A robot vacuum's battery rattles when the robot crosses tiles, unless something takes up the play above it.

- The pack weighs 400 g and is 132 x 37.4 x 37 mm. Its long upper edges are rounded to 9.3 mm, so the flat on top is 18.8 mm wide.
- It stands on ribs of a screwed cover and is put in from below.
- 1.4 mm is left between its top and the bay's ceiling.
- The part goes in with the pack and must not fall off while the robot is upside down for assembly.
- It must not load the cover's screws noticeably.
- One in each robot, 50,000 a year.

The pack should be pressed down with roughly its own weight, 3.9 N. Much less lets it rattle, and much more only loads the cover.

Soft PU foam does this without a close tolerance. At 2 mm thick, the 1.4 mm gap squeezes it by 30%, where it pushes back with about 4 kPa. A piece of 60 x 16 mm then gives 960 mm² x 0.004 = 3.8 N.

The 16 mm width stays on the 18.8 mm flat, so the whole face can be glued to the pack and nothing hangs over the rounded edges. The corners are rounded to 2 mm, so they don't lift when the pack slides into its bay. It's cut from sheet on a steel-rule die, and at this size little foam is wasted.

CAD program (FreeCAD, mm):

```python
"""Battery pad."""

import FreeCAD as App
import Part
from FreeCAD import Vector


def oblong(size, height, r):
    """A plate centred on the origin, its upright edges rounded by r."""
    plate = Part.makeBox(size[0], size[1], height, Vector(-size[0] / 2, -size[1] / 2, 0))
    upright = [e for e in plate.Edges if abs(e.CenterOfMass.z - height / 2) < 1e-6]
    return plate.makeFillet(r, upright)


foam = oblong((60, 16), 2, r=2)

result = foam
Part.show(result)
```
